A linear axis needs an end cap that carries the free end of its drive screw. Measure from the face on the profile and the profile's centre line; y points to the rear, z up, and the screw axis is at y −3.5.

- The profile is 45 mm square and offers a 26 H7 seat, 4.5 deep, on the screw axis and M4 threads at y ±10.5, z ±17.
- The bearing, 6 × 19 × 6, stands 10 to 16 mm out and must be free to move 1 mm either way as the screw warms. The screw is 12 mm thick as far as the bearing and ends 18.5 out.
- A soft plug, head 22 × 1.2 and shank 19 × 4, closes the end and must come out by hand tool.
- A 20 mm buffer with a 21 × 1.1 bead sits with its floor 1.5 inside the profile and passes on 1.3 kN.
- A foot is fixed by four M4 screws on a 35 mm square.
- The cover strip lies at y −21.9 under a plate with M3 screws at z ±6.7, 12.5 out. A snap cover, 24.7 × 23.7, goes over it.
- Slot nuts and switches enter the profile's grooves through this cap. The nut grooves run in the middle of the underside and of the rear face, the switch grooves in the rear face at z ±10.3.
- 1,500 a year.

Grooves and cover channel are constant through the cap, so it is a slice of a 6063-T6 extrusion, 29 mm long with its spigot, then bored and anodised. The grooves are 0.2 mm wider all round than the profile's, and nuts and switches slide in without catching if the cap is squared to the profile, on a flat plate under both, before its screws are tightened. On its round spigot it can otherwise turn by the play in the screw holes, which is 0.3 mm at the rear grooves.

The 19 mm bearing seat, H7 after anodising so that the outer ring slides, begins 8.5 mm out, which leaves 1.5 mm behind the bearing. On the outer side the plug's shank ends 19.8 out, 3.8 past the bearing and 1.3 past the screw. The plug's head lies flush in a 23 mm recess. A 4 mm notch runs out beyond the head and 1 mm under it, for a blade.

A 25.98 mm spigot centres the cap in the profile and holds the buffer in a seat with a groove for its bead. The M4 heads are sunk 5 mm, so a foot can lie flat on the end. Its threads are 10 mm deep.

The part in CadQuery (millimetres):

```python
"""Far cap."""

import math
import cadquery as cq

PITCH = {3: 0.5, 4: 0.7, 5: 0.8}
CLEAR = {3: 3.4, 4: 4.5, 5: 5.5}
M4_SINK_D = 7.5
SIDE = 45
HALF = SIDE / 2
AXIS_Y = -3.5  # the screw lies toward the cover strip
RECESS_DEPTH = 0.6
STRIP_Y = -HALF + RECESS_DEPTH  # the face that the cover strip lies on
NUT_GROOVE = (5.2, 1.8, 10.6, 6.4)  # mouth, lip, width, depth: slot 5 for M5 slot nuts
SENSOR_GROOVE = (5.2, 1.6, 6.6, 6.4)  # for size 8 T-slot proximity switches
SENSOR_Z = 10.3
GROOVE_PLAY = 0.2  # the grooves run on through the caps, so much wider all round
DIE_R = 0.4
CAP_SEAT_D = 26
CAP_SCREWS = [(y, z) for y in (-10.5, 10.5) for z in (-17, 17)]
CAP_L = 25
EDGE_CHAMFER = 2.5
NOSE_START_Y, NOSE_Y, NOSE_Z = -20.5, -31, 19
CHANNEL_W = 24
CATCH_H, CATCH_DEPTH = 1.9, 0.8  # grooves for the snap cover's barbs
SPIGOT_PLAY, SPIGOT_L = 0.02, 4
SPIGOT_D = CAP_SEAT_D - SPIGOT_PLAY
PASSAGE_D = 13.5  # round the ball screw
CAP_SINK = 5
CORNER = 17.5
CORNER_SCREWS = [(y, z) for y in (-CORNER, CORNER) for z in (-CORNER, CORNER)]
CORNER_THREAD_L = 10
LEAD_IN, SEAT_LEAD_IN = 0.5, 0.3
FLOATING_D = 19
FLOATING_AT, FLOATING_ROOM = 10, 1.5
END_PLUG_WALL = 1.2
END_PLUG_SEAT_D = 23
PRISE_W, PRISE_REACH, PRISE_DEPTH = 4, 16, END_PLUG_WALL + 1  # notch for a blade under the plug's head
BUFFER_D = 20
BUFFER_SEAT_L = 2.5
BUFFER_GROOVE_D = 21.4
BUFFER_GROOVE_W = 1.3
CLAMP_SCREW_Z = 6.7
CLAMP_THREAD_L = 5.2


def point_length(d):
    return d / 2 / math.tan(math.radians(59))


def core_depth(m, thread_l):
    return thread_l + 2.5 * PITCH[m]


def tapped(m, thread_l):
    """A blind tapped hole from z = 0 down."""
    core, depth = m - PITCH[m], core_depth(m, thread_l)
    return (
        cq.Workplane("XZ")
        .polyline([(0, 0), (m / 2, 0), (m / 2, -thread_l), (core / 2, -thread_l), (core / 2, -depth), (0, -depth - point_length(core))])
        .close()
        .revolve(360, (0, 0, 0), (0, 1, 0))
        .val()
    )


def mirrored(points):
    """A whole outline from the half that lies above the first axis."""
    return [*points, *((u, -v) for u, v in reversed(points))]


def t_groove(mouth, lip, width, depth):
    """A T-groove in a face at 0, running in toward -x."""
    outline = mirrored([(1, mouth / 2), (-lip, mouth / 2), (-lip, width / 2), (-depth, width / 2)])
    return (
        cq.Sketch()
        .polygon([*outline, outline[0]])
        .vertices("not >X")
        .fillet(min(DIE_R, (width - mouth) / 4 - 0.05))
        .reset()
    )


def side_grooves(play=0):
    """The grooves for slot nuts and switches in the underside and the rear face."""
    nut, sensor = (
        t_groove(mouth + 2 * play, lip - play, width + 2 * play, depth + play)
        for mouth, lip, width, depth in (NUT_GROOVE, SENSOR_GROOVE)
    )
    return [
        nut.moved(cq.Location(cq.Vector(0, -HALF, 0), cq.Vector(0, 0, 1), -90)),
        nut.moved(cq.Location(cq.Vector(HALF, 0, 0))),
        sensor.moved(cq.Location(cq.Vector(HALF, -SENSOR_Z, 0))),
        sensor.moved(cq.Location(cq.Vector(HALF, SENSOR_Z, 0))),
    ]


# The face toward the profile lies at x = 0
lip = CHANNEL_W / 2
cap = (
    cq.Workplane("YZ")
    .polyline(mirrored([(HALF, HALF - EDGE_CHAMFER), (HALF - EDGE_CHAMFER, HALF), (NOSE_START_Y, HALF), (NOSE_Y, NOSE_Z), (NOSE_Y, lip),
                        (STRIP_Y - CATCH_H, lip), (STRIP_Y - CATCH_H, lip + CATCH_DEPTH), (STRIP_Y, lip + CATCH_DEPTH)]))
    .close()
    .extrude(CAP_L)
    .edges("|X")
    .edges("<Y")
    .fillet(DIE_R)
)
cap = cap.cut(cq.Workplane("YZ").placeSketch(*side_grooves(GROOVE_PLAY)).extrude(CAP_L))

spigot = (
    cq.Workplane("YZ", origin=(0, AXIS_Y, 0))
    .circle(SPIGOT_D / 2)
    .extrude(-SPIGOT_L)
    .faces("<X")
    .chamfer(LEAD_IN)
)
cap = cap.union(spigot)

# Buffer seat, passage, bearing seat and plug recess, as (x, radius)
buffer_floor = BUFFER_SEAT_L - SPIGOT_L
floor, seat = FLOATING_AT - FLOATING_ROOM, CAP_L - END_PLUG_WALL
bore = (
    cq.Workplane("XY", origin=(0, AXIS_Y, 0))
    .polyline([
        (-SPIGOT_L, 0),
        (-SPIGOT_L, BUFFER_D / 2 + LEAD_IN),
        (-SPIGOT_L + LEAD_IN, BUFFER_D / 2),
        (buffer_floor - BUFFER_GROOVE_W, BUFFER_D / 2),
        (buffer_floor - BUFFER_GROOVE_W, BUFFER_GROOVE_D / 2),
        (buffer_floor, BUFFER_GROOVE_D / 2),
        (buffer_floor, PASSAGE_D / 2),
        (floor, PASSAGE_D / 2),
        (floor, FLOATING_D / 2),
        (seat - SEAT_LEAD_IN, FLOATING_D / 2),
        (seat, FLOATING_D / 2 + SEAT_LEAD_IN),
        (seat, END_PLUG_SEAT_D / 2),
        (CAP_L, END_PLUG_SEAT_D / 2),
        (CAP_L, 0),
    ])
    .close()
    .revolve(360, (0, 0, 0), (1, 0, 0))
)
cap = cap.cut(bore)

end_face = cq.Workplane("YZ", origin=(CAP_L, 0, 0))
cap = cap.copyWorkplane(end_face).pushPoints(CAP_SCREWS).cboreHole(CLEAR[4], M4_SINK_D, CAP_SINK)

corner_hole = tapped(4, CORNER_THREAD_L)
cap = cap.cut(end_face.pushPoints(CORNER_SCREWS).eachpoint(lambda loc: corner_hole.moved(loc), True))

front_face = cq.Workplane("XZ", origin=(CAP_L / 2, STRIP_Y, 0))
clamp_hole = tapped(3, CLAMP_THREAD_L)
cap = cap.cut(
    front_face.pushPoints([(0, -CLAMP_SCREW_Z), (0, CLAMP_SCREW_Z)]).eachpoint(lambda loc: clamp_hole.moved(loc), True)
)

notch = (
    cq.Workplane("YZ", origin=(CAP_L, AXIS_Y + PRISE_REACH / 2, 0))
    .slot2D(PRISE_REACH, PRISE_W)
    .extrude(-PRISE_DEPTH)
)
result = cap.cut(notch)
```
